- Visible part of a levelling foot under a 19 kg bench instrument with four feet. On an uneven bench two of them may carry it all, so 95 N each.
- Below: a rubber pad, 54 mm across and 15 mm thick, is bonded on centrally. Its edge should not show as a glue line.
- Above: an M10 stem on the same axis, 13 mm engaged, locked by a nut 16 mm across flats.
- Between the pad's top and the instrument's underside there are 31 mm, which must also hold two 5 mm nuts.
- Laboratory bench, wiped with disinfectant.
- 240 a year.

The load is trivial for any metal, so cleaning and looks choose the material: stainless 316L, polished afterwards. 303 turns better, but the sulphur that helps the tool also lets disinfectants with chlorine pit the surface. 316L turns more slowly and resists them far better. It is a round part with one thread, so it comes off the lathe from bar.

The cap is 62 mm across, 4 mm more than the pad on each side. A 1 mm recess, 54.4 mm wide, centres the pad and hides the glue. The top slopes up from the rim, so liquid runs off, and ends in a raised hub of 22 mm. The 16 mm nut seats there on a flat face. The outer edges are rounded, 6 mm above and 3 mm below.

At 19 mm high, with 1 mm of that over the pad's edge, it leaves 13 mm for two 5 mm nuts and a little levelling. M10 runs right through, so the tap has a free exit, and the stem still gets its 13 mm.

CAD program (CadQuery, mm):

```python
"""Foot cap. Stainless steel 316L, polished: 303 would pit under disinfectants with chlorine."""

import cadquery as cq

PAD_D = 54
PAD_SUNK = 1
CAP_D, CAP_RIM, CAP_H, HUB_D, HUB_H = 62, 13, 19, 22, 1.5

rim, hub, seat = CAP_D / 2, HUB_D / 2, PAD_D / 2 + 0.2
cap = (
    cq.Workplane("XZ")
    .polyline([(0, PAD_SUNK), (seat, PAD_SUNK), (seat, 0), (rim, 0), (rim, CAP_RIM), (hub, CAP_H - HUB_H), (hub, CAP_H), (0, CAP_H)])
    .close()
    .revolve(360, (0, 0), (0, 1))
)
cap = cap.edges(cq.selectors.NearestToPointSelector((0, 0, CAP_RIM))).fillet(6)
cap = cap.faces("<Z").edges(cq.selectors.RadiusNthSelector(-1)).fillet(3)
cap = cap.faces(">Z").workplane(origin=(0, 0, CAP_H)).hole(10)

result = cap
```
